This carriage lowers a camera turret 120 mm out of an aircraft's belly. Fifteen a year.

Datum: on the screw's axis, level with the tops of the turret's rubber mounts; x across, y aft, z up.
- Two 8 mm guide rods at x ±42, y 0. Their flanged bushes are 10 mm outside and 10 mm long in all, with 15 × 1 mm flanges.
- The lift frame's end faces are 166 mm apart, and the bush flanges stop on them. The lower face has a 22.4 mm hole round the screw, which takes the heads of the nut's screws.
- Lead nut at x 0, y 0: barrel 10.2 mm, flange 22 mm, M3 holes on a 16 mm circle. It is 15 mm long, 3.5 mm of that its flange. With the turret lowered, the lead screw ends at z 17.5.
- Turret mounts, tapped M4, at (0, −132) and (±32.9, −75).
- The lift motor's screws, on a 31 mm square round the screw, must be reached from below.
- A Hall sensor at x 33, y 15.5, z 3.5 looks forward for a 4 × 2 mm magnet.

Load: 7 kg at y −94, z about −87, in a 4 g pull-up and, with the turret raised, in a 9 g catapult shot forward.

The load hangs 94 mm ahead of the rods: 7 × 9.81 × 4 = 275 N, so 26 N m. The frame and stroke leave 166 − 120 = 46 mm over the bush flanges, hence bosses 44 mm high. With bush centres 36 mm apart, each bush takes about 360 N, or 4.5 MPa.

Bosses, ribs and plate in one piece suit powder printing at this number, here in aluminium AlSi10Mg. The carriage is printed on its flat underside without supports, stress-relieved, sawn off and milled flat there. The plate is 7 mm thick. Alone, beside its 50 mm wide opening, it would see about 41 MPa in the pull-up and over 130 MPa in the catapult shot, two thirds of its yield. Two 4 mm gussets run forward from the bosses; even without the plate's help they would see only about 13 MPa at their roots in the pull-up. A cross rib joins the bosses to the nut's post.

The catapult shot is harder, and sets the material. The turret is pressed aft with 7 × 9.81 × 9 = 618 N, 87 mm below the plate: 54 N m. Over the 57 mm between front and rear mounts, that pulls the front one down with 943 N, and the weight adds 23 N. Beside the round opening, 38 mm behind that mount, the plate is 59 × 7 mm in all and alone would see about 76 MPa. The gussets stand only 6 mm above it there and don't relieve it: their top edges see about 90 MPa. Printed PA12 would break at about 48 MPa; AlSi10Mg yields near 200 MPa. The carriage weighs about 325 g in it, 200 g more than in nylon, which adds under 2% to the bushes' loads. The lower bushes take about 1,180 N each, or 15 MPa, which they bear at rest. A plain rubber mount 15 mm across would be pulled at 5.5 MPa, several times what its bond is rated for. The turret's designer is therefore asked for captive mounts of the same height and threads, whose steel parts interlock and hold a pull of 970 N with 206 N sideways; the plate's holes suit them. Without them the aircraft must not be catapulted.

The bush bores are 10.3 mm, so the bushes are glued in while lined up on the rods; the printed bores need not be accurate. Two 4.5 mm holes let a driver reach the motor's front screws; for the rear ones it passes behind the plate. A pocket in the rear edge takes the magnet.

CAD program (OpenSCAD, mm):

```openscad
// Turret carriage, printed in aluminium AlSi10Mg: nylon would break in the catapult shot.

$fn = 96;

eps = 0.01;
GLUE = 0.15;  // bond line
CLEAR_M3 = 3.4;  // clearance holes by screw size
CLEAR_M4 = 4.5;
TURRET_Y = 648;
TURRET_MOUNT_CIRCLE = 76;
LIFT_Y = 742;
GUIDE_PITCH = 84;
GUIDE_BUSH = [8, 10, 10, 15];
CARRIAGE = 7;
CARRIAGE_BOSS = [19, 44];
CARRIAGE_NUT_Z = 30;
STEPPER = [42.3, 48, 31, 22, 150];  // NEMA 17: side, length, hole pitch, pilot, screw's length
LEAD_NUT = [22, 3.5, 10.2, 15, 16];  // Tr8 x 2: flange and its thickness, barrel, length, hole circle
HOME_X = 33;
MAGNET = [4, 2];
CARRIAGE_REAR = 13;

boss = CARRIAGE_BOSS[0];
height = CARRIAGE_BOSS[1];
reach = TURRET_Y - LIFT_Y;
half = GUIDE_PITCH / 2;

function corners(length, width) =
    [for (x = [1, -1], y = [1, -1]) [x * length / 2, y * width / 2]];

function round_points(diameter, count, start = 0) =
    [for (k = [0 : count - 1]) diameter / 2 * [cos(start + 360 * k / count), sin(start + 360 * k / count)]];

function turret_mounts() =
    [for (p = round_points(TURRET_MOUNT_CIRCLE, 3, -90)) p + [0, reach]];

module window(xs, ys, radius) {
    translate([xs[0] + radius, ys[0] + radius])
        offset(r = radius)
            square([xs[1] - xs[0] - 2 * radius, ys[1] - ys[0] - 2 * radius]);
}

module hole(diameter) {
    translate([0, 0, -eps])
        cylinder(d = diameter, h = height + 2 * eps);
}

module plate() {
    linear_extrude(CARRIAGE)
        difference() {
            window([-half - boss / 2, half + boss / 2],
                   [reach - TURRET_MOUNT_CIRCLE / 2 - 11, CARRIAGE_REAR], 12);
            translate([0, reach])
                circle(d = 44);
            window([-25, 25], [reach + 34, -20], 10);
        }
}

module gusset() {
    rotate([90, 0, 90])
        linear_extrude(4, center = true)
            polygon([[0, 1], [0, height - 4], [reach - 20, CARRIAGE], [reach - 20, 1]]);
}

difference() {
    union() {
        plate();
        for (x = [half, -half])
            translate([x, 0, 0])
                cylinder(r = boss / 2 - 0.5, h = height);
        cylinder(r = LEAD_NUT[0] / 2 + 1, h = CARRIAGE_NUT_Z);
        translate([-half, -2, 0])
            cube([2 * half, 4, CARRIAGE_NUT_Z - 4]);
        // gussets
        for (x = [half + 2, -half - 2])
            translate([x, 0, 0])
                gusset();
    }

    // the bushes are bonded in, lined up on the rods
    for (x = [half, -half])
        translate([x, 0, 0])
            hole(GUIDE_BUSH[1] + 2 * GLUE);
    hole(LEAD_NUT[2] + 0.4);
    for (p = round_points(LEAD_NUT[4], 2, 90))
        translate(p)
            hole(CLEAR_M3);
    for (p = concat(turret_mounts(), corners(STEPPER[2], STEPPER[2])))
        translate(p)
            hole(CLEAR_M4);
    translate([HOME_X, CARRIAGE_REAR - MAGNET[1], CARRIAGE / 2])
        rotate([-90, 0, 0])
            cylinder(d = MAGNET[0] + 0.2, h = MAGNET[1] + eps);
}
```
